This part joins a sprayer pump's casing to its oil motor and carries both on the vehicle. Datum: the casing joint face, z = 0, positive towards the motor, on the shaft axis.

- Casing: 158 mm bore, 8 mm deep; O-ring 152 × 2.5; four 3/8-16 tapped holes on a 128 mm square.
- Motor: face at z = 47.5; spigot 45.2 mm across, 2.5 long; four 8.5 mm holes on a 50.8 mm square.
- Water seal seat: 31.75 mm across, 10.3 long, its back at z = 30; shaft 15.85 mm.
- Rail: 100 mm below the axis; two 3/8 in bolts 110 mm apart at z = 32.
- A 32 mm slinger turns at z = 41.5 to 44. Its drips must drain away freely, through slots no wider than 6 mm.
- Load: 9 bar on the 158 mm bore, 17.6 kN; 18 N m.
- Wet with spray and fertiliser.
- 4,000 a year.

One piece has to hold the casing, seal, motor and foot in line, so I cast it in GJL-300 in sand and machine the fits. The casing side has a 157.9 mm pilot. Its groove, 154 mm at the root, stretches the O-ring by 1.3% and leaves 2.0 mm for the 2.5 mm cord, a 20% squeeze.

The middle is dished into a cone that houses the seal and stiffens the plate against 17.6 kN. The ears are 8 mm thick, spot-faced to 7.5 mm for the screw heads. A 66 mm square box carries the motor, with threads 16.5 mm deep.

Behind the seal, a 40 mm drip room opens through four windows, 16 × 5.5 mm. They are cast open to the motor face, so they need no cores of their own. The motor's spigot reaches 2.5 mm into them where they leave the drip room. Level floors would leave 3 mm there, which a drop can bridge, so the floors slope by 15°, from z = 42 at the mouths to 38.5 at the drip room. That leaves at least 5.5 mm under the spigot, keeps the mouths at 5.5 mm and narrows the ledge at the bottom of the drip room, where water can lie, from 6 mm to 2.5 mm. The foot is 150 mm wide and 12.5 mm thick at the bolts, tied to the box by two splayed ribs. Paint protects the outside.

The part in CadQuery (millimetres):

```python
"""Mounting flange."""

from math import cos, radians, sin, tan
import cadquery as cq

UNC_5_16 = (7.94, 1.411, 6.6)
AXIS_H, DRAFT, SPOT_T = 100, 1.5, 1.5
EDGE = 0.4  # chamfer on the cut edges that a hand meets
CASE_CORNER = 72.5
CASE_MID = 90.5
CASE_R = 14
CASE_BOLTS = 128
PILOT_D = 158
PILOT_H = 7
PLATE_T, EAR_T, SPOT_D, BOX_W, BOX_R, BOX_Z, WINDOW_W, WINDOW_T = 8, 7.5, 20, 66, 7.5, 47.5, 16, 5.5
WINDOW_SLOPE = 15  # degrees; takes the windows' floors clear of the motor's spigot
LEG_Z, FOOT_W, FOOT_T, FOOT_Z, FOOT_HOLES, FOOT_HOLE_Z, FOOT_HOLE_D = 2, 150, 12.5, 46.5, 110, 32, 11
MOTOR_BOLTS, SPIGOT_D, SPIGOT_H, BOX_TAP, BOX_DRILL = 50.8, 45.25, 2.5, 16.5, 19  # four-bolt motor flange, 2 in square
SEAT_D = 31.75
SEAT_Z = 30
THROAT_D = 19
DRIP_D = 40
DRIP_Z = 36
SEAL_CONE, RIB_FOOT, RIB_TOP, RIB_T = [(46, 16, 8), (31, 39)], 41.5, 30, 9
DISH_R, SEAL_ROOM = 76, [(46, -9.5), (24, 21.5, 5), (13.5, 21.5)]  # the plate is dished against the pressure
CASE_GROOVE = (154, -5.2, 3.3)  # root diameter, z, width; it stretches its O-ring by 1.3%
CLEAR_3_8 = 10.3


def square(side):
    return [(x * side / 2, y * side / 2) for x, y in ((1, 1), (-1, 1), (-1, -1), (1, -1))]


def outline(*corners):
    """A face through (x, y) or (x, y, corner radius)."""
    points = [c[:2] for c in corners]
    s = cq.Sketch().polygon(points + points[:1])
    for x, y, r in (c for c in corners if len(c) == 3):
        s = s.reset().vertices(cq.selectors.NearestToPointSelector((x, y, 0))).fillet(r)
    return s.reset()


def turned(*corners):
    """A round body from its half section in (radius, z)."""
    return cq.Workplane("XZ").placeSketch(outline(*corners)).revolve(360, (0, 0), (0, 1))


def solid(*corners):
    """The same, filled to the axis."""
    return turned((0, corners[0][1]), *corners, (0, corners[-1][1]))


def tapped(thread, tap, depth):
    """A threaded hole from z = 0 down, with the drill's point."""
    major, drill = thread[0] / 2, thread[2] / 2
    return turned(
        (0, 0), (major, 0), (major, -tap), (drill, -tap), (drill, -depth), (0, -depth - drill * tan(radians(20)))
    )


def countersink(d):
    """Breaks the mouth of a hole that runs down from z = 0."""
    return solid((d / 2 + 2 * EDGE, EDGE), (d / 2 - EDGE, -2 * EDGE))


def barrel(corner, mid, radius):
    """A square with bowed sides."""
    (x, y), (a, b) = corner, mid
    wire = (
        cq.Workplane()
        .moveTo(x, -y)
        .threePointArc((a, 0), (x, y))
        .threePointArc((0, b), (-x, y))
        .threePointArc((-a, 0), (-x, -y))
        .threePointArc((0, -b), (x, -y))
        .close()
        .val()
    )
    return cq.Sketch().face(wire).reset().vertices().fillet(radius).reset()


def drafted(face, start, end, angle=DRAFT):
    """A face drawn from z = start to end, narrowing on the way."""
    return cq.Workplane(origin=(0, 0, start)).placeSketch(face).extrude(end - start, taper=angle)


def blend(body, shape, radius):
    """Adds a shape to a casting, with a fillet where they meet."""
    old = cq.Compound.makeCompound(body.edges().vals() + shape.edges().vals())

    def is_joint(edge):
        return old.distance(cq.Vertex.makeVertex(*edge.positionAt(0.5).toTuple())) > 1e-3

    return body.union(shape).edges().filter(is_joint).fillet(radius)


CASE_FACE = barrel((CASE_CORNER,) * 2, (CASE_MID,) * 2, CASE_R)
PILOT = [(PILOT_D / 2 - 0.5, -PILOT_H), (PILOT_D / 2 - 0.05, 0.8 - PILOT_H), (PILOT_D / 2 - 0.05, 0)]
SEAT_BORE = [(SEAT_D / 2 + 1, 20.5), (SEAT_D / 2, 23), (SEAT_D / 2, SEAT_Z), (THROAT_D / 2, SEAT_Z)]


def foot():
    """The leg, the foot and its two splayed ribs, with stock under the sole."""
    w, sole, top = FOOT_W / 2, -AXIS_H - 3, FOOT_T + 0.8 - AXIS_H
    half = [(w, sole), (w, top), (RIB_FOOT, top, 3), (RIB_TOP, -RIB_TOP), (RIB_TOP - RIB_T, -RIB_TOP), (RIB_FOOT - RIB_T, top, 3)]
    body = drafted(outline(*half, *[(-c[0], *c[1:]) for c in half[::-1]]), LEG_Z, FOOT_Z)
    body = body.faces(">Z").edges("<X or >X").fillet(13)
    slope = (
        cq.Workplane("YZ")
        .polyline([(top + 2, FOOT_Z), (-28, 40), (-28, FOOT_Z)])
        .close()
        .extrude(w, both=True)
    )
    leg = drafted(outline((-w, sole), (w, sole), (w, -50), (-w, -50)), LEG_Z, PLATE_T)
    return body.cut(slope).union(leg)


def flange_casting(stock=0):
    body = drafted(CASE_FACE, LEG_Z, -stock).union(drafted(CASE_FACE, LEG_Z, PLATE_T))
    body = body.faces(">Z").edges().fillet(2)
    box = drafted(outline(*[(x, y, BOX_R) for x, y in square(BOX_W)]), BOX_Z + stock, PLATE_T, -DRAFT)  # carries the motor
    body = body.union(solid((DISH_R, PLATE_T), *SEAL_CONE))
    body = blend(body, box, 3)
    body = blend(body, foot(), 2)
    body = body.union(solid(*PILOT)).cut(solid(*SEAL_ROOM))
    w, z = WINDOW_W / 2, BOX_Z - WINDOW_T
    window = (
        cq.Workplane("YZ", origin=(DRIP_D * 3 / 8, 0, 0))
        .placeSketch(outline((-w, z, 2), (w, z, 2), (w + 0.5, BOX_Z + 10), (-w - 0.5, BOX_Z + 10)))
        .extrude(BOX_W / 2)
        .rotate((BOX_W / 2, 0, z), (BOX_W / 2, 1, z), -WINDOW_SLOPE)  # about the sill of the mouth
    )
    for angle in range(0, 360, 90):  # drain windows
        body = body.cut(window.rotate((0, 0, 0), (0, 0, 1), angle))
    return body


sole_plane = cq.Workplane("XZ", origin=(0, -AXIS_H, 0))
body = flange_casting().cut(sole_plane.rect(2 * FOOT_W, 2 * FOOT_W).extrude(10))

root, z, width = CASE_GROOVE
body = body.cut(solid(*SEAT_BORE, (THROAT_D / 2, DRIP_Z), (DRIP_D / 2, DRIP_Z), (DRIP_D / 2, BOX_Z)))
body = body.cut(cq.Workplane(origin=(0, 0, z)).circle(PILOT_D / 2).circle(root / 2).extrude(width))
body = body.cut(cq.Workplane(origin=(0, 0, BOX_Z)).circle(SPIGOT_D / 2).extrude(-SPIGOT_H - 0.5))

body = body.cut(cq.Workplane().pushPoints(square(CASE_BOLTS)).circle(CLEAR_3_8 / 2).extrude(EAR_T))
body = body.cut(
    cq.Workplane(origin=(0, 0, EAR_T)).pushPoints(square(CASE_BOLTS)).circle(SPOT_D / 2).extrude(SPOT_T)
)
for x, y in square(MOTOR_BOLTS):
    body = body.cut(tapped(UNC_5_16, BOX_TAP, BOX_DRILL).translate((x, y, BOX_Z)))

body = body.cut(
    cq.Workplane("XZ", origin=(0, -AXIS_H, 0))
    .pushPoints([(-FOOT_HOLES / 2, FOOT_HOLE_Z), (FOOT_HOLES / 2, FOOT_HOLE_Z)])
    .circle(FOOT_HOLE_D / 2)
    .extrude(-FOOT_T - 2)
)
body = body.faces("<Y").edges().chamfer(EDGE)
for k in (-1, 1):
    body = body.cut(
        countersink(FOOT_HOLE_D)
        .rotate((0, 0, 0), (1, 0, 0), -90)
        .translate((k * FOOT_HOLES / 2, FOOT_T - AXIS_H, FOOT_HOLE_Z))
    )

result = body
```
